In a robot's wrist, a pinion shaft runs in a ball bearing and a needle bearing that share one 19 H7 bore, with 24 mm between their outer rings. This part keeps the rings apart and passes up to 140 N of thrust from one to the other, without touching the shaft, which is up to 12 mm thick there and turns at 420 rpm. The room is packed with grease, and the yearly need is 1,500.

Only the length has to be exact, since it sets how the outer rings are clamped. A plain sleeve turned from aluminium tube does this with little cutting.

The outside is 18.9 mm, so it slides into the 19 mm bore with 0.1 mm of play and needs no fit of its own. The bore is 16 mm, which leaves 2 mm of air round the shaft.

Both ends have 0.5 mm chamfers inside and out, so they don't catch as the sleeve is pushed in. That leaves a contact face only 0.45 mm wide, or about 25 mm². At 140 N it bears 5.7 MPa, which is little for 6061-T6, so steel would only add weight.

The part in CadQuery (millimetres):

```python
"""Bearing spacer."""

import cadquery as cq

LEAD = 0.5  # lead-in of seats and spigots

GEAR_ROOM_X = 67
PINION_BEARING_X = 25
B698 = (8, 19, 6)
NK12 = (12, 19, 12)

NEEDLE_X = GEAR_ROOM_X - NK12[2]
START = PINION_BEARING_X + B698[2]

# a plain ring with a lead-in on each edge
result = (
    cq.Workplane("XY", origin=(0, 0, START))
    .circle((B698[1] - 0.1) / 2)
    .circle(16 / 2)
    .extrude(NEEDLE_X - START)
    .faces("<Z or >Z")
    .edges()
    .chamfer(LEAD)
)
```
